Design the upper housing of a small servo, which also mounts it. Heights are from the servo's underside, x from mid-length. It meets a 35.5 x 15 mm case, which draft has narrowed to 35.2 x 14.7 mm there, at height 17.3, over a 0.9 mm lip, and takes four 1.4 mm screws on 32.2 x 11.8 mm that reach 5.6 mm past the seam. It rests at height 20 on a panel with a 36 x 15.5 mm cut-out, held by rubber grommets (neck 4.2 mm, 2 mm long) on 42.2 x 7.4 mm. On the centre plane it holds a 6 x 10 x 2.5 mm bearing from 25.7 at x = -6.2 (45 N), a 3.53 mm bush from 25.6 to 27.6 at x = 3.2 (50 N), round a 1.5 mm pin that ends at 27.7, and a 1.2 mm pin, ending at 27.8, at x = 10.55. The 5.93 mm output shaft carries a 12.7 mm wheel up to 23.25 and a 2 mm wide lug, 6.3 mm in reach, up to 25.3; stop it 100 degrees each way against 0.284 N m. Gears turn on the other two axes as well: up to 12.34 mm across and up to height 25.45 at x = 3.2, and 12.08 mm up to 19.75, 6.8 mm up to 23, with a 3.78 mm pinion up to 25.55, at x = 10.55. The horn turns above 29.8. A 7.3 x 11.6 mm label lies on top at x = 7.4. 100,000 yearly.

Bearing seat, bush seat, stops and ears all belong in one piece, so that the bearing's load goes straight to the panel. I injection mould it in PBT with 30% glass.

The 12.7 mm wheel leaves little width, so the side walls are only about 0.8 mm. The ears are 2 mm thick to suit the grommets. A 2.3 mm throat opens each hole to the tip, so a grommet can be pushed in from the end.

The bearing seat is 9.97 mm, a 0.03 mm press, with a ledge above the outer ring. Pockets around the bush and pin bosses keep the roof there from becoming a thick lump that would sink. The roof's two corners at the other end, beyond the bearing, would be 3.3 mm thick if left solid, against walls of 0.8 mm, and would sink or hide voids. So I core them too, from below up to 27.8, which leaves 1.2 mm of roof over them and 1.1 mm of wall round the bearing seat. The roof stays solid, about 3 mm thick, beside the bearing, where it carries the two stops, and between the two corner pockets, behind the bearing seat, so it may still sink or hide voids there.

Two flat shoulders beside the bearing meet the lug over about 1.25 x 1.7 mm. At a lever of 5.6 mm the torque presses with 51 N, or 24 MPa. The shaft opening is 6.2 mm, which leaves a gap of 0.13 mm. That keeps out coarse grit, but water creeps through, so it is no seal against splashes. The boss round it ends at 29.7, under the horn.

The model, in CadQuery:

```python
"""Top case."""

import math
import cadquery as cq

LENGTH, WIDTH, HEIGHT = 35.5, 15.0, 29.0
CORNER_R = 1.2
DRAFT = 0.5
DECK = 17.3
TOP_INSET = 0.1  # the top case follows the drafted middle case at their seam
EAR_SPAN, EAR_Z, EAR_T, EAR_R = 48.2, 20.0, 2.0, 0.8
EAR_HOLE, EAR_THROAT, EAR_PITCH = 4.2, 2.3, (42.2, 7.4)
SHOULDER_Z, LEDGE_Z = 25.7, 28.6
LEDGE_FROM, LEDGE_TO, LEDGE_STEP = -10.2, 9.2, (9.7, 27.7)
CROWN_X, CROWN_W, CROWN_L, CROWN_FOOT = 0.4, 13.0, 27.2, 31.2
PAD_X, PAD_L, PAD_H = 7.4, 8.2, 0.4
BOSS_D, BOSS_TOP = 11.2, 29.7
EDGE_R, BLEND_R = 0.2, 0.3
SEAM_CHAMFER = 0.15
SCREW_PITCH = (32.2, 11.8)  # leaves almost 0.9 of wall outside each screw pilot
TOP_WALL = 0.9
LEAD_IN = 0.3
PILOT_D = 1.2
PILOT_DEPTH = 6.8
SCREW_BOSS_R = 1.6
GEAR_ROOM_TOP, ROOF = 24.6, 27.8
STEEL_R, ROOT_R = 0.4, 0.25  # radii on a core's upright corners and round its end
MOTOR_PINION, FIRST_WHEEL = (0.3, 9), (0.3, 40)  # module, teeth
THIRD_PINION, OUTPUT_WHEEL = (0.4, 16), (0.4, 31)
OUTPUT_X = -6.2
MIDDLE_X = OUTPUT_X + OUTPUT_WHEEL[0] * (OUTPUT_WHEEL[1] + THIRD_PINION[1]) / 2
MOTOR_X = MIDDLE_X + FIRST_WHEEL[0] * (FIRST_WHEEL[1] + MOTOR_PINION[1]) / 2
MIDDLE_PIN_D, MIDDLE_PIN_L, MIDDLE_PIN_Z = 1.5, 12.0, 15.7
SECOND_PIN_D, SECOND_PIN_L, SECOND_PIN_Z = 1.2, 8.0, 19.8
PIN_PLAY = 0.01
PIN_FLOAT = 0.3
SECOND_BORE = SECOND_PIN_D + PIN_PLAY
THRUST_H = 0.1
BUSH_D = 3.5
BUSH_L = 2.0
UPPER_BEARING, UPPER_Z = (6.0, 10.0, 2.5), 25.7  # MR106
SEAT_D = UPPER_BEARING[1] - 0.03
OUTPUT_Z = 20.25
OUTPUT_FACE = 3.0
RELIEF, END_PLAY, SHAFT_HOLE = 0.2, 0.2, 6.2
STOP_ANGLE = 100
STOP_W = 2.0
STOP_REACH = 6.3
STOP_T = 2.0


def rounded(length, width, radius):
    """Plan of a rectangle with rounded corners."""
    return cq.Sketch().rect(length, width).vertices().fillet(radius).reset()


def drafted(plan, start, end, angle=DRAFT, x=0):
    """A plan extruded from height start, where it has its size, to end, where draft has narrowed it."""
    return cq.Workplane("XY", origin=(x, 0, start)).placeSketch(plan).extrude(end - start, taper=angle)


def bore(steps, x):
    """A stepped round body from (diameter, z) corners, on the case's centre plane at x."""
    corners = [(0, steps[0][1]), *steps, (0, steps[-1][1])]
    return (
        cq.Workplane("XZ")
        .polyline([(d / 2, z) for d, z in corners])
        .close()
        .revolve(360, (0, 0, 0), (0, 1, 0))
        .translate((x, 0, 0))
    )


def blind(d, z, depth, x, lead=LEAD_IN):
    """A blind seat with a lead-in, from z upward."""
    return bore([(d + 2 * lead, z), (d, z + lead), (d, z + depth)], x)


half, stop_z, seat_top = LENGTH / 2, OUTPUT_Z + OUTPUT_FACE + END_PLAY + 0.15, UPPER_Z + UPPER_BEARING[2]

# Body with its ramped shoulders
case_plan = rounded(LENGTH - 2 * TOP_INSET, WIDTH - 2 * TOP_INSET, CORNER_R - TOP_INSET)
profile = (
    cq.Workplane("XZ")
    .polyline([(-half, EAR_Z), (half, EAR_Z), (half, SHOULDER_Z), LEDGE_STEP, (LEDGE_TO, LEDGE_Z),
               (LEDGE_FROM, LEDGE_Z), (-half, SHOULDER_Z)])
    .close()
    .extrude(WIDTH, both=True)
)
case = (
    drafted(case_plan, EAR_Z, HEIGHT)
    .intersect(profile)
    .edges()
    .filter(lambda e: e.BoundingBox().zmin > EAR_Z + 1 and (e.Length() < WIDTH - 1 or abs(e.Center().y) > 1))
    .fillet(EDGE_R)
    .union(drafted(case_plan, EAR_Z, DECK))
    .faces("<Z")
    .edges()
    .chamfer(SEAM_CHAMFER)
)

# Crown, label pad and shaft boss
crown = (
    cq.Workplane("XY", origin=(CROWN_X, 0, SHOULDER_Z))
    .rect(CROWN_FOOT, CROWN_W + 0.1)
    .workplane(offset=HEIGHT - SHOULDER_Z)
    .rect(CROWN_L, CROWN_W)
    .loft(ruled=True)
    .faces(">Z")
    .edges()
    .fillet(EDGE_R)
)
pad = drafted(rounded(PAD_L + 0.1, CROWN_W - 0.1, 0.3), HEIGHT - EDGE_R, HEIGHT + PAD_H, 8, PAD_X)
boss = bore([(BOSS_D, HEIGHT), (BOSS_D - 0.3, BOSS_TOP)], OUTPUT_X)
case = (
    case.union(crown)
    .union(pad)
    .union(boss)
    .edges("%CIRCLE")
    .filter(lambda e: e.radius() > BOSS_D / 3 and e.IsClosed())
    .fillet(BLEND_R)
)

# Ears, each with two open holes and a blend above its root
ear_plan = (
    rounded(EAR_SPAN, WIDTH - 2 * TOP_INSET, EAR_R)
    .rarray(EAR_SPAN, EAR_PITCH[1], 2, 2)
    .slot(EAR_SPAN - EAR_PITCH[0], EAR_THROAT, mode="s")
    .reset()
    .vertices()
    .filter(lambda v: abs(v.X) > EAR_SPAN / 2 - 0.1 and abs(v.Y) < WIDTH / 2 - 1)
    .fillet(2 * EDGE_R)
    .reset()
)
ear_hole = cq.Solid.makeCone(EAR_HOLE / 2, EAR_HOLE / 2 + EAR_T * math.tan(math.radians(DRAFT)), EAR_T)
ear_holes = (
    cq.Workplane("XY", origin=(0, 0, EAR_Z))
    .rarray(*EAR_PITCH, 2, 2)
    .eachpoint(lambda loc: ear_hole.moved(loc), True)
)
case = case.union(drafted(ear_plan, EAR_Z, EAR_Z + EAR_T).cut(ear_holes))

root_x, root_z = half - TOP_INSET + BLEND_R, EAR_Z + EAR_T
bend = BLEND_R * math.sqrt(0.5)
blend = (
    cq.Workplane("XZ")
    .moveTo(-root_x, root_z)
    .lineTo(root_x, root_z)
    .threePointArc((root_x - bend, root_z + BLEND_R - bend), (root_x - BLEND_R, root_z + BLEND_R))
    .lineTo(-root_x + BLEND_R, root_z + BLEND_R)
    .threePointArc((-root_x + bend, root_z + BLEND_R - bend), (-root_x, root_z))
    .close()
    .extrude(WIDTH / 2 - CORNER_R, both=True)
)
case = case.union(blend)

# Gear room, between the walls and four screw bosses
room = (
    cq.Sketch()
    .rect(LENGTH - 2 * TOP_WALL, WIDTH - 2 * TOP_WALL)
    .rarray(*SCREW_PITCH, 2, 2)
    .circle(SCREW_BOSS_R, mode="s")
    .reset()
    .clean()
    .vertices()
    .fillet(STEEL_R)
    .reset()
)
case = case.cut(drafted(room, DECK, GEAR_ROOM_TOP).faces(">Z").edges().fillet(ROOT_R))
case = case.cut(
    drafted(rounded(CROWN_L - 0.4, CROWN_W - 1.8, 2), GEAR_ROOM_TOP - 0.3, UPPER_Z, x=CROWN_X)
).cut(
    drafted(rounded(LEDGE_TO - LEDGE_FROM + 1, WIDTH - 2 * TOP_WALL - 0.16, STEEL_R),
            GEAR_ROOM_TOP - 0.3, UPPER_Z, x=(LEDGE_FROM + LEDGE_TO) / 2 - 0.5)
)

# Coring round the bearing seat and the bush and pin bosses, but not over the stops
coring = (
    cq.Sketch()
    .push([(CROWN_X, 0)])
    .rect(CROWN_L - 1.4, CROWN_W - 1.9)
    .reset()
    .vertices()
    .fillet(1.7)
    .reset()
    .rect(LENGTH, 1.2, mode="s")
)
for x, d in ((OUTPUT_X, SEAT_D), (MIDDLE_X, BUSH_D), (MOTOR_X, SECOND_PIN_D)):
    coring = coring.push([(x, 0)]).circle(d / 2 + 1.1, mode="s").reset()
coring = coring.push([(OUTPUT_X + 2.2, 0)]).rect(4.4, WIDTH, mode="s").reset()  # the stops hang from the roof here
for island in coring.faces().vals():
    outline = island.outerWire().offset2D(-STEEL_R)[0].offset2D(STEEL_R)[0]
    core = drafted(cq.Sketch().face(outline), UPPER_Z, ROOF).faces(">Z").edges().fillet(ROOT_R)
    case = case.cut(core)

# Seat for the upper bearing, and two shoulders beside it that the output gear's lug meets flat
case = case.cut(
    bore([(SEAT_D + 2 * LEAD_IN, UPPER_Z), (SEAT_D, UPPER_Z + LEAD_IN), (SEAT_D, seat_top), (SEAT_D - 1.4, seat_top),
          (SEAT_D - 1.4, seat_top + RELIEF), (SHAFT_HOLE, seat_top + RELIEF), (SHAFT_HOLE, BOSS_TOP)], OUTPUT_X)
)
stop_top = UPPER_Z + LEAD_IN
clear_d = UPPER_BEARING[1] + 0.1
clearance = bore(
    [(clear_d + 2 * (stop_top - stop_z) * math.tan(math.radians(DRAFT)), stop_z), (clear_d, stop_top)], OUTPUT_X
)
for side in (1, -1):
    stop = (
        cq.Workplane("XY", origin=(0, 0, stop_top))
        .center(STOP_REACH - 0.35, -side * (STOP_W + STOP_T) / 2)
        .rect(2.7, STOP_T)
        .extrude(stop_z - stop_top, taper=DRAFT)
        .rotate((0, 0, 0), (0, 0, 1), side * (180 - STOP_ANGLE))
        .translate((OUTPUT_X, 0, 0))
    )
    case = case.union(stop.cut(clearance))

# Seats for the pin bush and the second pin; screw pilots
pilot = blind(PILOT_D, DECK, PILOT_DEPTH, 0, 0.15).val()
pilots = cq.Workplane("XY").rarray(*SCREW_PITCH, 2, 2).eachpoint(lambda loc: pilot.moved(loc), True)
case = (
    case.cut(blind(BUSH_D, UPPER_Z, BUSH_L - THRUST_H, MIDDLE_X))
    .cut(bore([(MIDDLE_PIN_D + 0.4, UPPER_Z), (MIDDLE_PIN_D + 0.4, MIDDLE_PIN_Z + MIDDLE_PIN_L + PIN_FLOAT)], MIDDLE_X))
    .cut(blind(SECOND_BORE, UPPER_Z, SECOND_PIN_Z + SECOND_PIN_L + PIN_FLOAT - UPPER_Z, MOTOR_X))
    .cut(pilots)
)

result = case
```
